- Keeps spills above the deck of a PCR module, room air off its cold blocks, and warm exhaust below.
- Datums: centre plane and line of the three bay centres, 104 apart. Sizes in mm.
- It lies on a flat plate, 316 wide, ending 157 behind. The chassis rear panel's edge, 172 behind, stands 0.3 above the plate.
- Drip pans: a 1.6 wide rib, 76 x 164 outside, stops 2.5 above the plate. Inside it, 9 mm feet stand on the plate, 27 and 71 from the bay's centre. Ribs of the deck shell surround pans and posts at the same height.
- Hinge posts: 33 x 40, centred 130 behind each bay.
- Shell bosses on the plate: 12.5 thick, 52 either side, 134 behind; 7 thick, 52 either side, 89 behind, and 153.5 either side, 45 ahead and 81 behind.
- Standoffs: 4.2 thick, 52 and 152 either side, 22 ahead and behind.
- Water, 70% ethanol. 2,500 a year.

The gaps round pans and posts all end on the same flat plate, so one sheet can seal them all and has no joints of its own. Closed-cell EPDM foam does not soak up water. With a single thickness the gasket is die cut in one stroke.

The foam is 4 mm thick and the ribs press it to 2.5 mm, a squeeze of 38%, which takes up small differences between pans and shell.

The three windows are 64 x 153 mm. The foam thus continues about 4 mm inside each pan's rib, yet clears the pan's feet, which must stand on the plate. Round the hinge posts the openings are 0.5 mm too small on every side, so the foam hugs them. The standoff holes are 0.2 mm undersize for the same reason. The round holes for shell bosses are 1 mm larger than the bosses.

The hinge posts are set down last, on foam already laid. A square foot traps the 0.5 mm of foam that overlaps it all round, and so doesn't stand flat on the plate. The posts' designer is therefore asked for a 1 mm chamfer round the foot: at 31 x 38 mm it enters the 32 x 39 mm opening and pushes the foam aside.

At the rear the sheet runs 18 mm past the plate and lies on the chassis panel's edge. That closes the gap above the exhaust.

CAD program (CadQuery, mm):

```python
"""Deck gasket. Closed-cell EPDM. It keeps spills out of the module and room air off the cold blocks, and roofs the exhaust.

The origin lies on the centre plane, 97 ahead of the line of bay centres, at the gasket's underside; +Y points to the rear.
"""

import cadquery as cq

GRIP_Y = 115
GRIP_L = 112
GRIP_EAR = (153.5, GRIP_L / 2 + 7)
GRIP_SCREWS = [(s * GRIP_EAR[0], GRIP_Y + e * GRIP_EAR[1]) for s in (-1, 1) for e in (-1, 1)]
CHASSIS_HALF = 156
PLATE_HALF = CHASSIS_HALF + 2
MODULE_GUIDES = [(-52, 231), (52, 231)]
THUMB_BOSS = 12.5
BAY, BLOCK_Y = 104, 97
BAYS = (-BAY, 0, BAY)
FOAM_T = 4
FOAM_Y = (6, 272)
FOAM_WINDOW = (64, 153)
STRIP_SCREWS = [(x, BLOCK_Y + y) for x in (-1.5 * BAY + 4, -BAY / 2, BAY / 2, 1.5 * BAY - 4) for y in (-22, 22)]
SHELL_SCREWS = [(x, y) for y in (0, 186) for x in (-BAY / 2, BAY / 2)]
HINGE = (120, 10)
POST_HALF = 16.5
POST_R = 10
HEEL_BACK = 30

windows = (
    cq.Workplane("XY")
    .pushPoints([(x, BLOCK_Y) for x in BAYS])
    .rect(*FOAM_WINDOW)
    .extrude(FOAM_T)
    .edges("|Z")
    .fillet(3)
)

gasket = (
    cq.Workplane("XY")
    .moveTo(0, sum(FOAM_Y) / 2)
    .rect(2 * PLATE_HALF, FOAM_Y[1] - FOAM_Y[0])
    .extrude(FOAM_T)
    .edges("|Z").edges("<Y").fillet(2)
    .edges("|Z").edges(">Y").fillet(6)
    .cut(windows)
    .pushPoints([(x, BLOCK_Y + HINGE[0] + (HEEL_BACK - POST_R) / 2) for x in BAYS])
    .rect(2 * POST_HALF - 1, POST_R + HEEL_BACK - 1)
    .cutBlind(FOAM_T)  # tight round the hinge posts
)
for places, d in ((STRIP_SCREWS, FOAM_T), (SHELL_SCREWS[2:], 8), (MODULE_GUIDES, THUMB_BOSS + 1)):
    gasket = gasket.pushPoints(places).circle(d / 2).cutBlind(FOAM_T)
gasket = gasket.pushPoints(GRIP_SCREWS).rect(10, 9).cutBlind(FOAM_T)

result = gasket
```
